This front housing of a small camera vehicle carries its boards, lights, sensors and lifting handle; positions are x/y/z in mm from mid-width of the chassis end face, 75 above the floor, x forward. The chassis offers M3 screws at 0/±44/31 and 0/±53/31 and side threads at −7/±66/28 and 35/±66/10, and its suspension sweeps up to 45/±70/21; the housing mounts 14 mm lamps at 83.5/±58/30, 12 mm sockets at 83.5/±42/16.5, sensors facing forward at 83.5/0/30 and up at 48/−62/70.5, a lidar frame at 25/±26/70.5 and 83.5/±44/52, M4 handle bolts at 9.5/−73/70.5 and 9.5/33/70.5, an antenna at 68/72/70.5, and a camera plate screwed at x 20 and 50, y 35 and 81, z 76. The lidar's 4 mm lead enters the roof at 68/44/70.5, the camera's 3 mm lead at 35/58/70.5. Boards slide in sideways onto 35/±36/23.5, a side fan blows inward, two trunks enter at 0/0/54, and lifting pulls 160 N on the handle; 40 a year.

Forty boxes a year with pockets and bosses facing every way do not repay a mould, so the box is sintered from PA12.

It is a tube with 2.5 mm walls, open at both sides so that the boards slide in. Each side has a 1 mm recess and seven screw bosses for a cover. A notch 45 mm long and 21 mm high clears the suspension, and its roof carries the boards. Ears and stays reach down the chassis sides to the M3 threads there.

Lifting at mid-handle puts 80 N on each bolt. A thin roof would flex under that, so each bolt passes a block 15 mm deep, which a gusset ties to roof and inner wall. A hexagonal pocket keeps the nut from turning.

Lamps and sockets sit in 5 mm thick seats, and the sensors are sunk 4.5 mm for protection. Four posts, 5.5 mm high, lift the camera plate. Nine slots in the floor let the fan's air out.

CAD program (CadQuery, mm):

```python
"""Front box."""

from math import sqrt
import cadquery as cq

SKIN_T = 1
CHASSIS_Y = 66
BOX_SCREW_Y, BOX_SCREW_Z, BOX_STAYS = (-53, -44, 44, 53), 106, [(162, 103), (204, 85)]
GLAND_Z = 129
GLAND_OPENING = (24, 11.5)
SENSOR_EARS = 14.3
BOX_Z, BOX_L, BOX_WALL, BOX_BEVEL = 75, 83.5, 2.5, 9
BOX_Y, NOTCH_X, NOTCH_Y, NOTCH_H = 85, 214, 70, 21
FRONT_X = 169
FRONT_H = 70.5
FRONT_SCREWS = [(6.5, 65), (75, 62.5), (4.5, 45.5), (79, 38.5), (79, 28.5), (75, 8), (27.5, 4.5)]
FRONT_VENT_X = (51, 71)
FRONT_VENTS = range(-73, -20, 6)
LAMP_Y = 58
LAMP_D = 14
FRONT_LAMP_Z = 30
SOCKET_Y, SOCKET_Z, SOCKET_D, PANEL_T, PANEL_PLAY = 42, 16.5, 12, 5, 0.3
SLED_X, SLED_Z, SLED_SCREWS = 40, NOTCH_H + BOX_WALL, [(-5, -36), (-5, 36)]
ANTENNA_X = 68
FRONT_ANTENNA_Y = 72
HANDLE_X = 9.5
NUT_POCKET = 3  # keeps each of the handle's nuts from turning
HANDLE_FEET = (-73, 33)
HANDLE_BLOCK_H = 15
PILOT_Y = 58
PILOT_X = 204
PILOT_POST_H, PILOT_POSTS = 5.5, [(x, y) for x in (-15, 15) for y in (-23, 23)]
STRUT_Y = 26
CRADLE_FOOT = (25, STRUT_Y)
CRADLE_EAR = (44, 52)


def both(half):
    return -half, half


def side_plane(y):
    """A workplane in x and z; extrusions run toward -y."""
    return cq.Workplane("XZ", origin=(0, y, 0))


def block(x, y, z):
    """A box between the given limits."""
    size = [max(s) - min(s) for s in (x, y, z)]
    return cq.Workplane("XY").box(*size, centered=False).translate((min(x), min(y), min(z)))


def rod(face, d, points, length):
    """Cylinders from points on a workplane."""
    return face.pushPoints(points).circle(d / 2).extrude(length)


def rounded_rect(width, height, r):
    return cq.Sketch().rect(width, height).vertices().fillet(r)


def box_outline(height, inner_bevel, inset):
    """The side of a box with cut corners, drawn in by inset."""
    x0, x1, z0, z1, less = inset, BOX_L - inset, inset, height - inset, inset * (2 - sqrt(2))
    b, c = BOX_BEVEL - less, inner_bevel - less
    return [(x0, z0), (x1 - b, z0), (x1, z0 + b), (x1, z1 - b), (x1 - b, z1), (x0 + c, z1), (x0, z1 - c)]


def sensor_pocket(body, face):
    """A recess for a distance sensor in the wall whose outside is the given workplane."""
    return (
        body.union(face.rect(41, 17).extrude(-9.5))
        .cut(face.placeSketch(rounded_rect(37, 13.5, 3)).extrude(-4.5))
        .cut(rod(face, 1.7, [(x, 0) for x in both(SENSOR_EARS)], -9.5))
        .cut(rod(face, 5, [(0, 0)], -9.5))
    )


def seat(body, face, d, points, depth):
    """A hole with a collar inside the wall, for a lamp, socket, bush or threaded insert."""
    return body.union(rod(face, d + 4.5, points, -depth)).cut(rod(face, d, points, -depth - 0.5))


def box_shell(inner_x, height, inner_bevel, screws, lamp_z):
    """The box's shell: a sintered tube, open at both sides, notched over the swing arms."""
    notch, rebate = NOTCH_X - inner_x, BOX_Y - SKIN_T
    ear, stay = ((x - inner_x, z - BOX_Z) for x, z in BOX_STAYS)
    shell = (
        side_plane(BOX_Y).polyline(box_outline(height, inner_bevel, 0)).close().extrude(2 * BOX_Y)
        .cut(side_plane(BOX_Y).polyline(box_outline(height, inner_bevel, BOX_WALL)).close().extrude(2 * BOX_Y))
        .union(block((0, notch + BOX_WALL), both(NOTCH_Y + BOX_WALL), (0, SLED_Z)))
        .cut(block((0, notch), both(NOTCH_Y), (0, NOTCH_H)))
    )
    for s in (-1, 1):
        skin = side_plane(s * rebate)
        shell = (
            shell
            .union(block((stay[0] - 5, notch), (s * (CHASSIS_Y + 0.1), s * NOTCH_Y), (stay[1] - 5, NOTCH_H)))
            # closes the corner between end tab and side
            .union(block((ear[0] - 4.5, 0), (s * (CHASSIS_Y + 0.1), s * (NOTCH_Y + BOX_WALL)), (NOTCH_H, 2 * ear[1] - NOTCH_H)))
            .cut(rod(side_plane(s * CHASSIS_Y), 3.4, [ear, stay], -s * 7))
            .union(rod(skin, 6, screws, s * 7.5))
            .cut(rod(skin, 1.7, screws, s * 7.5))
            .cut(skin.polyline(box_outline(height, inner_bevel, 1)).close().extrude(-s * SKIN_T))
        )

    # where the end tab's screws enter the inner wall
    shell = seat(shell, cq.Workplane("ZY"), 4, [(BOX_SCREW_Z - BOX_Z, y) for y in BOX_SCREW_Y], 5)
    sled = cq.Workplane("XY", origin=(SLED_X, 0, NOTCH_H))
    shell = shell.cut(rod(sled, 3.4, SLED_SCREWS, BOX_WALL))
    front = cq.Workplane("YZ", origin=(BOX_L, 0, 0))
    shell = seat(shell, front, LAMP_D + PANEL_PLAY, [(y, lamp_z) for y in both(LAMP_Y)], PANEL_T)
    shell = sensor_pocket(shell, cq.Workplane("YZ", origin=(BOX_L, 0, lamp_z)))
    return seat(shell, front, SOCKET_D + PANEL_PLAY, [(y, SOCKET_Z) for y in both(SOCKET_Y)], PANEL_T)


UP_SENSOR = cq.Workplane("XY", origin=(48, -62, FRONT_H))
PILOT_LEAD, LIDAR_LEAD = (PILOT_X - FRONT_X, PILOT_Y), (ANTENNA_X, 44)

top = cq.Workplane("XY", origin=(0, 0, FRONT_H))
front = cq.Workplane("YZ", origin=(BOX_L, 0, 0))
posts = [(PILOT_X - FRONT_X + x, PILOT_Y + y) for x, y in PILOT_POSTS]

box = box_shell(FRONT_X, FRONT_H, 5, FRONT_SCREWS, FRONT_LAMP_Z)
gland = cq.Workplane("YZ", origin=(0, 0, GLAND_Z - BOX_Z))
box = box.cut(gland.placeSketch(rounded_rect(*GLAND_OPENING, 3)).extrude(BOX_WALL))
box = box.cut(rod(top, 6.5, [(ANTENNA_X, FRONT_ANTENNA_Y)], -BOX_WALL))

for y in HANDLE_FEET:  # a block and a gusset tie each foot to roof and inner wall
    roof, under = FRONT_H - 1, FRONT_H - HANDLE_BLOCK_H
    foot = (
        side_plane(y + 6.5)
        .polyline([(1, under), (2 * HANDLE_X, under), (2 * HANDLE_X + 5, roof), (5.5, roof), (1, roof - 4.5)])
        .close()
        .extrude(13)
    )
    gusset = side_plane(y + 10).polyline([(1, 42), (32, roof), (5.5, roof), (1, roof - 4.5)]).close().extrude(3.5)
    nut = cq.Workplane("XY", origin=(HANDLE_X, y, under)).polygon(6, 8.4).extrude(NUT_POCKET)
    box = box.union(foot).union(gusset).cut(rod(top, 4.4, [(HANDLE_X, y)], -HANDLE_BLOCK_H)).cut(nut)

box = seat(box, top, 4, [(CRADLE_FOOT[0], y) for y in both(CRADLE_FOOT[1])], 6)
box = seat(box, front, 4, [(y, CRADLE_EAR[1]) for y in both(CRADLE_EAR[0])], 6)
box = box.union(rod(top, 5.5, posts, PILOT_POST_H))
box = box.cut(rod(top.workplane(offset=PILOT_POST_H), 1.7, posts, -6.5))
box = box.cut(rod(top, 5.5, [PILOT_LEAD, LIDAR_LEAD], -BOX_WALL))
box = sensor_pocket(box, UP_SENSOR)

# the fan's air leaves through the floor
vents = (
    cq.Workplane("XY")
    .pushPoints([(sum(FRONT_VENT_X) / 2, y + 1.5) for y in FRONT_VENTS])
    .rect(FRONT_VENT_X[1] - FRONT_VENT_X[0], 3)
    .extrude(BOX_WALL)
    .edges("|Z")
    .fillet(1.2)
)
result = box.cut(vents)
```
